The fan housing of a robot cleaner guides about 3.6 l/s from a floor duct round an impeller to an exhaust; x/y are from the rotor's axis, and z = 0 is the top of the duct in the chassis. The duct runs from y = -57 to 17, 76 wide as far as y = -43 and then narrowing evenly to 26, and this piece also closes it. The rotor is 56.8 across, from z = 2.7 to 11.3, with an inlet neck of 30.6 reaching down to 0.2, and turns at 13,000 rpm; a cover with the motor closes the top, with screw heads 2.4 high on its underside. The dust bin's outlet, 48 x 12, seals on a face at z = 2, centred at 0/-51, and may drop things when the bin is out; the exhaust hole is 32 x 17 at 56/-25, and 2.9 mm screws pass at -35.5/-12, 24/25.5 and 78.5/-25. Yearly need: 50,000.

One ABS moulding serves as scroll, duct lid and bin port, which saves joints that could leak. Its 2 mm floor spans the duct and puts the bin's sealing face at z = 2.

The spiral's wall starts about 1 mm from the rotor's rim at the tongue. It then opens through arcs of 31 and 35 mm radius, so the passage grows as more air joins, and runs out straight over the exhaust hole. The inlet hole is 31.4 for a neck of 30.6. That 0.4 gap lets the neck run free and keeps down the air that leaks back.

The rim stands at z = 14.2. That leaves 2.9 above the rotor, so the cover's 2.4 mm screw heads clear it by 0.5. Seven slots with 1.5 mm bars cross the bin's port and keep larger dropped things out of the rotor. The tall walls are drafted along the axis, so two mould halves are enough.

The part in CadQuery (millimetres):

```python
"""Fan scroll, drawn about the rotor's axis with z = 0 on the ground under the robot: the top of the duct is at z = 25.

OUTLET_Y and FAN_Y count from the robot's middle.
"""

import math
import cadquery as cq

WALL = 2
RIB_DRAFT = 0.6
LARGE_CLEAR = 3.2
LARGE_BOSS = 6.2
PORT_W = 48
PORT_L = 12
OUTLET_Y = 43
GRILLE_SLOTS, GRILLE_BAR = 7, 1.5
DUCT_TOP = 25
PORT_Z = DUCT_TOP + WALL
FAN_Y = 94
NECK_D = 30.6
NECK_GAP = 0.4
SCROLL_TOP = 39.2
FAN_EARS = [(-35.5, -12), (24, 25.5), (78.5, -25)]
EXHAUST_AT = (56, -25)
EXHAUST_W = 32
EXHAUST_L = 17


def tan(degrees):
    return math.tan(math.radians(degrees))


def posts(d, z0, z1, points):
    """Round bosses of diameter d at z0, narrowing toward z1."""
    high = abs(z1 - z0)
    cone = cq.Solid.makeCone(
        d / 2, d / 2 - high * tan(RIB_DRAFT), high, cq.Vector(0, 0, z0), cq.Vector(0, 0, z1 - z0)
    )
    return cq.Workplane("XY").pushPoints(points).eachpoint(lambda loc: cone.moved(loc), True)


def cored(d, mouth, bottom, points):
    """Drafted holes that measure d half-way down."""
    return posts(d + abs(mouth - bottom) * tan(RIB_DRAFT), mouth, bottom, points)


def scroll_outline(z):
    tail_x, tail_y = EXHAUST_AT[0] + EXHAUST_W / 2 + 1.5, EXHAUST_AT[1] + EXHAUST_L / 2 + 1.5
    corner_r, tongue_r = 3, 2.4
    # centre of the rounding between the tail and the tongue
    round_y = tail_y + tongue_r
    round_x = math.sqrt((29.5 + tongue_r) ** 2 - round_y**2)
    k = 29.5 / (29.5 + tongue_r)
    diagonal = 35 * math.sqrt(0.5)
    return (
        cq.Workplane("XY", origin=(0, 0, z))
        .moveTo(2.5, -35)
        .lineTo(tail_x - corner_r, -35)
        .tangentArcPoint((tail_x, -35 + corner_r), relative=False)
        .lineTo(tail_x, tail_y - corner_r)
        .tangentArcPoint((tail_x - corner_r, tail_y), relative=False)
        .lineTo(round_x, tail_y)
        .tangentArcPoint((round_x * k, round_y * k), relative=False)
        .tangentArcPoint((29.5, 0), relative=False)
        .threePointArc((-1.5, 31), (-32.5, 0))
        .threePointArc((2.5 - diagonal, -diagonal), (2.5, -35))
        .close()
    )


scroll = scroll_outline(DUCT_TOP).offset2D(WALL).extrude(SCROLL_TOP - DUCT_TOP, taper=RIB_DRAFT)

flange = (
    cq.Workplane("XY", origin=(0, 0, DUCT_TOP))
    .polyline([
        (-43, OUTLET_Y - FAN_Y - 12),
        (43, OUTLET_Y - FAN_Y - 12),
        (43, -36),
        (20, -5),
        (-26, -5),
        (-43, -39),
    ])
    .close()
    .extrude(WALL)
    .edges("|Z and (<X or <Y)")
    .fillet(4)
)
scroll = scroll.union(flange).union(posts(LARGE_BOSS + 1, DUCT_TOP, SCROLL_TOP, FAN_EARS))

cavity = (
    scroll_outline(SCROLL_TOP)
    .extrude(SCROLL_TOP - PORT_Z, taper=RIB_DRAFT)
    .mirror("XY", (0, 0, SCROLL_TOP))
)
exhaust = (
    cq.Workplane("XY")
    .center(*EXHAUST_AT)
    .rect(EXHAUST_W, EXHAUST_L)
    .extrude(PORT_Z)
    .edges("|Z")
    .fillet(2)
)
neck = cq.Workplane("XY").circle(NECK_D / 2 + NECK_GAP).extrude(PORT_Z)
scroll = scroll.cut(cavity).cut(exhaust).cut(neck)

# the grille keeps dropped things out of the impeller
pitch = (PORT_W + GRILLE_BAR) / GRILLE_SLOTS
grille = (
    cq.Workplane("XY", origin=(0, OUTLET_Y - FAN_Y, DUCT_TOP))
    .rarray(pitch, 1, GRILLE_SLOTS, 1)
    .rect(pitch - GRILLE_BAR, PORT_L)
    .extrude(WALL)
    .edges("|Z")
    .fillet(2)
)
scroll = scroll.cut(grille).cut(cored(LARGE_CLEAR + 0.1, SCROLL_TOP, DUCT_TOP, FAN_EARS))

result = scroll
```
